This is the rear door of a small robot's chest. It carries the controller board, and both must come out backward as one unit. 500 a year.

Datum: midpoint of the shoulder axis, x forward, y left, z up.
- Chest shells: inner faces at y = ±53, z = -24.3 and 19.8, with 5 mm chamfers at the floor's sides. The sides and roof end at x = -33 at the rear. M2 screws through the sides at x = -21, z = ±15.1 need threads here.
- Shoulder servos begin at x = -10.
- Board: rear face at x = -24, M2.5 fixings at y = ±29, z = -17.5 and 13.
- On the board's rear: a switch, 4.4 wide and 8.6 high, at y = 3, z = -1, with a body reaching x = -28.5 and a lever reaching x = -32.5. A cable socket, 4.5 by 9.9, at y = 3, z = 11, reaching x = -30.
- A buzzer at y = 39.5, z = 10 must be heard. Lamps at y = 43, z = -11 and -1 must be seen.
- A flat fall on the back must not land on the lever. Nothing may reach behind x = -38.

The lever has to be reachable and yet not be the first thing to hit the floor. I keep the plate's outer face at x = -28 round the switch, so a finger finds all 4 mm of lever beyond the switch's body, and step the right side out to x = -34. That step stands 1.5 mm beyond the lever and takes a flat fall together with the shells' left side: the robot's weight lies left of the step, so it rocks over until that side lands too, at x = -33. The lever is then still 1.3 mm off the floor.

The plate is 1.2 mm 5052-H32, laser cut and folded: first the step, then a tab at each side that runs forward to x = -18 and holds two clinch nuts. It is 43.1 mm high, 0.5 mm clear of floor and roof, so it slides. Over the tabs it is 106 mm wide, just the gap between the shells' sides, so fold that width to +0/-0.5 mm; the screws then draw tabs and sides together.

The board sits on four self-clinching standoffs in 4.22 mm holes. Those on the left are 4 mm long, and those in the step 10 mm, so the board stays flat. Windows leave 0.5 mm beside the switch and socket, and 0.2 mm at their corners, where the windows are rounded. Eight 1.3 mm holes let the buzzer out, and two slots show the lamps.

CAD program (CadQuery, mm):

```python
"""Back plate. Carries the controller, and slides out backward with it; in a fall, the raised bay on the right lands before the switch's lever."""

import math
import cadquery as cq

T = 1.2  # sheet thickness
BEND_R = 1.2  # inside
CLINCH_HOLE = 3.6
SEAT = 12
SPAN = 38
HALF = SPAN / 2
PH_W = 9.9
PH_T = 4.5
SHOULDER_Y = 81
YOKE_REACH = 21
SHOULDER_SERVO_Y = SHOULDER_Y - YOKE_REACH - HALF
WALL = SHOULDER_SERVO_Y + SEAT  # inner face of the sides
CHEST_TOP = 21
CHEST_FLOOR = -25.5
CHEST_BACK, BAY_BACK, BAY_Y = -28, -34, -10
TAB_HALF = 18.3
TAB_END = -18
BACK_SCREW_X = -21
SHELL_SCREW_Z = 15.1
PANEL_PLAY = 0.5
PANEL_LOW, PANEL_HIGH = CHEST_FLOOR + T + PANEL_PLAY, CHEST_TOP - T - PANEL_PLAY
STANDOFF_HOLE = 4.22
STANDOFF_HEX = 4.8
STANDOFF_HEAD = 0.9
BOARD_HOLES = [(y, z) for y in (-29, 29) for z in (-17.5, 13)]
STANDOFFS = [(BAY_BACK if y < BAY_Y else CHEST_BACK, y, z) for y, z in BOARD_HOLES]
SWITCH, COMPUTER_PORT, WINDOW_PLAY = (3, -1), (3, 11), 0.5  # on the board's back, through windows in the back plate
SWITCH_L = 8.6
SWITCH_W = 4.4
BUZZER, LAMPS = (39.5, 10), [(43, -11), (43, -1)]
DEPTH = TAB_END - BAY_BACK


def at_x(x):
    """Sketches in (y, z), extruded toward +x."""
    return cq.Workplane("YZ", origin=(x, 0, 0))


def slot(centre, x, y):
    return at_x(BAY_BACK).center(*centre).rect(x, y).extrude(DEPTH).edges("|X").fillet(1.2)


def upright_at(corners):
    """Picks the upright edges that stand on these (x, y) corners."""
    return lambda e: any(math.hypot(e.Center().x - x, e.Center().y - y) < 0.01 for x, y in corners)


# The bent strip: its corners in section, on the back and on the front of the sheet
back_side = [
    (CHEST_BACK, WALL),
    (CHEST_BACK, BAY_Y + T / 2),
    (BAY_BACK, BAY_Y + T / 2),
    (BAY_BACK, -WALL),
]
front_side = [
    (BAY_BACK + T, -WALL + T),
    (BAY_BACK + T, BAY_Y - T / 2),
    (CHEST_BACK + T, BAY_Y - T / 2),
    (CHEST_BACK + T, WALL - T),
]
hollow = [back_side[1], front_side[0], front_side[1], front_side[3]]
outer = [back_side[0], back_side[2], back_side[3], front_side[2]]

plate = (
    cq.Workplane("XY", origin=(0, 0, PANEL_LOW))
    .polyline(
        [(TAB_END, WALL), *back_side, (TAB_END, -WALL), (TAB_END, -WALL + T), *front_side, (TAB_END, WALL - T)]
    )
    .close()
    .extrude(PANEL_HIGH - PANEL_LOW)
    .edges("|Z").filter(upright_at(hollow)).fillet(BEND_R)
    .edges("|Z").filter(upright_at(outer)).fillet(BEND_R + T)
)

# Corners cleared above and below the side tabs
for s in (-1, 1):
    low = [(WALL - 7.5, PANEL_LOW), (WALL, PANEL_LOW), (WALL, -TAB_HALF), (WALL - 3, -TAB_HALF)]
    plate = plate.cut(at_x(BAY_BACK).polyline([(s * y, z) for y, z in low]).close().extrude(DEPTH))
    plate = plate.cut(
        at_x(BAY_BACK)
        .center(s * (WALL - 1.5), (TAB_HALF + PANEL_HIGH) / 2)
        .rect(3, PANEL_HIGH - TAB_HALF)
        .extrude(DEPTH)
    )

# Board holes, windows, buzzer grille and lamps
plate = (
    plate.cut(at_x(BAY_BACK).pushPoints(BOARD_HOLES).circle(STANDOFF_HOLE / 2).extrude(DEPTH))
    .cut(slot(SWITCH, SWITCH_W + 2 * WINDOW_PLAY, SWITCH_L + 2 * WINDOW_PLAY))
    .cut(slot(COMPUTER_PORT, PH_T + 2 * WINDOW_PLAY, PH_W + 2 * WINDOW_PLAY))
    .cut(at_x(BAY_BACK).center(*BUZZER).rarray(5, 2.5, 2, 4).circle(0.65).extrude(DEPTH))
    .cut(at_x(BAY_BACK).pushPoints(LAMPS).slot2D(5.5, 3, 90).extrude(DEPTH))
)

# Clinch holes through both side tabs
plate = plate.cut(
    cq.Workplane("XZ")
    .pushPoints([(BACK_SCREW_X, s * SHELL_SCREW_Z) for s in (-1, 1)])
    .circle(CLINCH_HOLE / 2)
    .extrude(WALL, both=True)
)

# the standoffs' heads press these seats for themselves
for x, y, z in STANDOFFS:
    plate = plate.cut(
        at_x(x).center(y, z).polygon(6, STANDOFF_HEX / math.cos(math.pi / 6)).extrude(STANDOFF_HEAD)
    )

result = plate
```
